The lower half of a server drive carries its board and latch. Datum: centre of underside, x to connector, z up, mm.
- Body x ±52.4, 33.75 ±0.25 wide, 9.5 high; tab 2.2 thick, underside flush, to x −58.85.
- Latch holes 2.7, recessed 4.7×1.2 from below: (−55.6,13.325), (−55.6,−13.175).
- Board 30.5 wide, 1.57 thick, underside z 3.96; hole 2.0 at (48.3,−6.5), slot 2.4×2.0 at (−48.3,−6.5); ground rails y ±14.5, contacts at most 9 apart.
- Six M1.6×6 screws from below, x −47, −3, 47, y ±12.6; heads 3.2×1.3; tips z 7.9.
- Drop-in cover 31.29 wide at z 9.25, narrowing 2° a side downwards; end walls reach z 2.55, inner faces x ±51.07.
- Pads 1.5 thick, squeezed 0.45: 19.5×27 at (10.5,0) on 1.2 high chips; 7×21 at (−13.6,0) on the board.
- Light under board, y 5.09, faces latch end.
- 31 N plug-in push; conducting surface; 200,000 a year.

So many fixed points in one conducting piece, at this volume, call for a die casting in aluminium A380. The sides rise to full height, 1.0 mm thick at the top, and the cover drops between them with about 0.14 mm a side. The ends stay open for the connector and the cover's end walls. Lips behind those walls reach z 3.56 and lap them by 1 mm; one has a gap for the light.

Seats stand 0.4 mm above the bosses and posts, so one facing pass brings them all to z 3.96. Posts are 7.3 and 8.3 mm apart. Two 1.9 mm pins locate the board within 0.06 mm. The one in the round hole can take the whole push: 31 N × 1.19 mm / 0.67 mm³ = 55 MPa in bending.

Lands at z 1.71 and 2.91 leave each pad 1.05 mm. Screw heads seat at z 1.9, so they end 0.6 mm inside the underside.

The model, in FreeCAD:

```python
"""Base."""

import FreeCAD as App
import Part
from FreeCAD import Vector
from math import cos, radians, sin, tan

CASE_L, CASE_W, CASE_H = 104.8, 33.75, 9.5  # its latch end stays clear of the latch zone in SFF-TA-1006
TAB_L, TAB_T = 6.45, 2.2
TAB_HOLES = [(CASE_L / 2 - 108, CASE_W / 2 - y) for y in (3.55, 30.05)]
TAB_HOLE_D = 2.7
TAB_BORE_D, TAB_BORE_DEPTH = 4.7, 1.2  # counterbores in the underside
LED_Y = CASE_W / 2 - 11.79
WINDOW_W = 3
WALL, CORNER_R, EDGE = 1, 0.5, 0.25  # the dies part at EDGE above the underside
FLOOR = 1.5
ROOT_R = 0.6
DRAFT, SEAM_DRAFT, CORE_DRAFT = 1, 2, 4  # outside, between the halves, in pockets
SIDE_LEAN = (CASE_H - EDGE) * tan(radians(DRAFT))
FOOT_W = CASE_W + SIDE_LEAN  # the drafted sides are CASE_W apart at half height
CHANNEL_W = FOOT_W - 2 * (WALL + SIDE_LEAN)
SILL_L = 2
LIP_X, LIP_T = 50.35, 1.3  # lips behind the sills pilot the cover's ends and lap their seams
BOARD_T, BOARD_Z = 1.57, 3.96
TONGUE_Y = CASE_W / 2 - 12.415
PINS = [(x, -6.5) for x in (48.3, -48.3)]
PIN_D = 1.9
PIN_LEAD = 0.3
PIN_FOOT = (4.6, 3)
SCREW_X, BOSS_Y = (-47, -3, 47), 12.6
SCREWS = [(x, y) for x in SCREW_X for y in (-BOSS_Y, BOSS_Y)]
CLEAR_D, HEAD_BORE_D, HEAD_BORE_DEPTH = 1.8, 3.6, 1.9
BASE_BOSS_W = 5.4
SEAT_D = 4
SEAT_H = 0.4
RAIL_Y, POST_W, POST_SEAT_D, POST_GAPS = 14.5, 1.5, 1, 6
POSTS = [(a + (b - a) * k / POST_GAPS, y) for a, b in zip(SCREW_X, SCREW_X[1:]) for k in range(1, POST_GAPS)
         for y in (-RAIL_Y, RAIL_Y)]
CHIP_H = 1.2
FLASH_X = 10.5
REGULATOR_X = -13.6
CONTROLLER_AT = (34, TONGUE_Y, "top")
PAD_T, PAD_R, PAD_SQUEEZE, LAND_RIM = 1.5, 1, 0.45, 0.5
PAD_SIZE, PAD_AT = (19.5, 27), [(FLASH_X, 0, "bottom"), (FLASH_X, 0, "top"), (CONTROLLER_AT[0], 0, "top")]
REGULATOR_PAD_SIZE, REGULATOR_PAD_AT = (7, 21), (REGULATOR_X, 0, "bottom")
PAD_GAP = PAD_T - PAD_SQUEEZE

ORIGIN, X_AXIS, Y_AXIS, Z_AXIS = Vector(0, 0, 0), Vector(1, 0, 0), Vector(0, 1, 0), Vector(0, 0, 1)


def frustum(foot, top, height):
    """Block between two rectangles, each given as (x min, y min, x max, y max)."""
    wedge = Part.makeWedge(foot[0], 0, -foot[3], -top[3], top[0],
                           foot[2], height, -foot[1], -top[1], top[2])
    return wedge.rotated(ORIGIN, X_AXIS, 90)


def cone_sector(radius, inset, height, start, angle):
    cone = Part.makeCone(radius, radius - inset, height, ORIGIN, Z_AXIS, angle)
    return cone.rotated(ORIGIN, Z_AXIS, start)


def rounded_block(length, width, radius, height, taper):
    inset = height * tan(radians(taper))
    x, y = length / 2, width / 2
    a, b = x - radius, y - radius
    block = frustum((-x, -b, x, b), (inset - x, -b, x - inset, b), height)
    pieces = [frustum((-a, -y, a, y), (-a, inset - y, a, y - inset), height)]
    for cx, cy, start in ((a, b, 0), (-a, b, 90), (-a, -b, 180), (a, -b, 270)):
        pieces.append(cone_sector(radius, inset, height, start, 90).translated(Vector(cx, cy, 0)))
    return block.multiFuse(pieces).removeSplitter()


def boss_pattern(places, width, reach, height):
    """Bosses that run outward into the wall at y = reach."""
    inset = height * tan(radians(CORE_DRAFT))
    r = width / 2
    bosses = []
    for x, y in places:
        run = reach - abs(y)
        boss = frustum((-r, 0, r, run), (inset - r, 0, r - inset, run), height)
        boss = boss.fuse(cone_sector(r, inset, height, 180, 180)).removeSplitter()
        if y < 0:
            boss = boss.rotated(ORIGIN, Z_AXIS, 180)
        bosses.append(boss.translated(Vector(x, y, FLOOR)))
    return bosses


def heat_land(size, place, top):
    land = rounded_block(size[0] + 2 * LAND_RIM, size[1] + 2 * LAND_RIM, PAD_R, top - FLOOR, CORE_DRAFT)
    return land.translated(Vector(place[0], place[1], FLOOR))


def locating_pin(height):
    top_r = PIN_D / 2 - height * tan(radians(DRAFT))
    profile = Part.makePolygon([
        Vector(0, 0, 0),
        Vector(PIN_D / 2, 0, 0),
        Vector(top_r + PIN_LEAD * sin(radians(DRAFT)), 0, height - PIN_LEAD * cos(radians(DRAFT))),
        Vector(top_r - PIN_LEAD, 0, height),
        Vector(0, 0, height),
        Vector(0, 0, 0),
    ])
    return Part.Face(profile).revolve(ORIGIN, Z_AXIS, 360)


# Block and latch tab
base = rounded_block(CASE_L, FOOT_W, CORNER_R, CASE_H - EDGE, DRAFT).translated(Vector(0, 0, EDGE))
top_face = max(base.Faces, key=lambda f: f.CenterOfMass.z)
base = base.makeFillet(EDGE, top_face.Edges)
tab = rounded_block(CASE_L + TAB_L, FOOT_W, CORNER_R, TAB_T - EDGE, DRAFT).translated(Vector(-TAB_L / 2, 0, EDGE))
tab = tab.common(Part.makeBox(CASE_L, 2 * CASE_W, CASE_H, Vector(-CASE_L, -CASE_W, 0)))  # the latch end alone
underside = rounded_block(
    CASE_L + TAB_L - 2 * EDGE, FOOT_W - 2 * EDGE, CORNER_R - EDGE, EDGE, -45
).translated(Vector(-TAB_L / 2, 0, 0))
base = base.fuse(tab).removeSplitter().fuse(underside).removeSplitter()

# Channel for the cover, and the floor between its two sills
sill_w = CHANNEL_W - 2 * (CASE_H - TAB_T) * tan(radians(SEAM_DRAFT))
channel = Part.Face(Part.makePolygon([
    Vector(-CASE_L / 2, -sill_w / 2, TAB_T),
    Vector(-CASE_L / 2, sill_w / 2, TAB_T),
    Vector(-CASE_L / 2, CHANNEL_W / 2, CASE_H),
    Vector(-CASE_L / 2, -CHANNEL_W / 2, CASE_H),
    Vector(-CASE_L / 2, -sill_w / 2, TAB_T),
])).extrude(Vector(CASE_L, 0, 0))
base = base.cut(channel).removeSplitter()
pocket_x, pocket_y = CASE_L / 2 - SILL_L, sill_w / 2
lean = (TAB_T - FLOOR) * tan(radians(SEAM_DRAFT))
pocket = frustum(
    (lean - pocket_x, lean - pocket_y, pocket_x - lean, pocket_y - lean),
    (-pocket_x, -pocket_y, pocket_x, pocket_y),
    TAB_T - FLOOR,
).translated(Vector(0, 0, FLOOR))
base = base.cut(pocket).removeSplitter()

# Bosses, posts and the pins' feet; the feet and the corner bosses run into the lips
shelf = BOARD_Z - SEAT_H
boss_h = shelf - FLOOR
inset = boss_h * tan(radians(CORE_DRAFT))
boss_x, boss_r = SCREW_X[-1], BASE_BOSS_W / 2
corner_boss = frustum(
    (boss_x, BOSS_Y - boss_r, LIP_X, CHANNEL_W / 2),
    (boss_x, BOSS_Y - boss_r + inset, LIP_X, CHANNEL_W / 2),
    boss_h,
).multiFuse([
    frustum(
        (boss_x - boss_r, BOSS_Y, boss_x, CHANNEL_W / 2),
        (boss_x - boss_r + inset, BOSS_Y, boss_x, CHANNEL_W / 2),
        boss_h,
    ),
    cone_sector(boss_r, inset, boss_h, 180, 90).translated(Vector(boss_x, BOSS_Y, 0)),
]).removeSplitter()
corner_bosses = [corner_boss, corner_boss.mirror(ORIGIN, X_AXIS)]
corner_bosses += [boss.mirror(ORIGIN, Y_AXIS) for boss in corner_bosses]
corner_bosses = [boss.translated(Vector(0, 0, FLOOR)) for boss in corner_bosses]
middle_screws = [(x, y) for x, y in SCREWS if x == SCREW_X[1]]
foot = rounded_block(*PIN_FOOT, ROOT_R, boss_h, CORE_DRAFT)
feet = [foot.translated(Vector(x, y, FLOOR)) for x, y in PINS]
base = base.multiFuse(
    corner_bosses
    + boss_pattern(middle_screws, BASE_BOSS_W, CHANNEL_W / 2, boss_h)
    + boss_pattern(POSTS, POST_W, CHANNEL_W / 2, boss_h)
    + feet
).removeSplitter()

# Lips
lip = frustum(
    (-LIP_T / 2, -CHANNEL_W / 2, LIP_T / 2, CHANNEL_W / 2),
    (inset - LIP_T / 2, -CHANNEL_W / 2, LIP_T / 2 - inset, CHANNEL_W / 2),
    boss_h,
)
lips = [lip.translated(Vector(x, 0, FLOOR)) for x in (-LIP_X, LIP_X)]
base = base.multiFuse(lips).removeSplitter()

# Heat lands; the high one shares the floor's fillet
base = base.fuse(heat_land(REGULATOR_PAD_SIZE, REGULATOR_PAD_AT, BOARD_Z - PAD_GAP)).removeSplitter()
floor_edges = [e for f in base.Faces if abs(f.CenterOfMass.z - FLOOR) < 1e-3 for e in f.Edges]
base = base.makeFillet(ROOT_R, floor_edges)
base = base.fuse(heat_land(PAD_SIZE, PAD_AT[0], BOARD_Z - CHIP_H - PAD_GAP)).removeSplitter()

# Gap in the lip for the green LED
gap_foot_w = WINDOW_W - 2 * (BOARD_Z - TAB_T) * tan(radians(CORE_DRAFT))
gap_x = -LIP_X - LIP_T
led_gap = Part.Face(Part.makePolygon([
    Vector(gap_x, LED_Y - gap_foot_w / 2, TAB_T),
    Vector(gap_x, LED_Y + gap_foot_w / 2, TAB_T),
    Vector(gap_x, LED_Y + WINDOW_W / 2, BOARD_Z),
    Vector(gap_x, LED_Y - WINDOW_W / 2, BOARD_Z),
    Vector(gap_x, LED_Y - gap_foot_w / 2, TAB_T),
])).extrude(Vector(2 * LIP_T, 0, 0))
base = base.cut(led_gap).removeSplitter()

# Seats for the board's ground pads and rails, and the locating pins
screw_seats = [Part.makeCylinder(SEAT_D / 2, SEAT_H, Vector(x, y, shelf)) for x, y in SCREWS]
post_seats = [Part.makeCylinder(POST_SEAT_D / 2, SEAT_H, Vector(x, y, shelf)) for x, y in POSTS]
pins = [locating_pin(SEAT_H + BOARD_T).translated(Vector(x, y, shelf)) for x, y in PINS]
base = base.multiFuse(screw_seats + post_seats + pins).removeSplitter()

# Cored counterbores and drilled holes
for places, hole, bore, depth in ((SCREWS, CLEAR_D, HEAD_BORE_D, HEAD_BORE_DEPTH),
                                  (TAB_HOLES, TAB_HOLE_D, TAB_BORE_D, TAB_BORE_DEPTH)):
    for x, y in places:
        drilled = Part.makeCylinder(hole / 2, CASE_H, Vector(x, y, 0))
        cored = Part.makeCone(bore / 2 + depth * tan(radians(CORE_DRAFT)), bore / 2, depth, Vector(x, y, 0))
        base = base.cut(drilled).cut(cored)

result = base.removeSplitter()
Part.show(result)
```
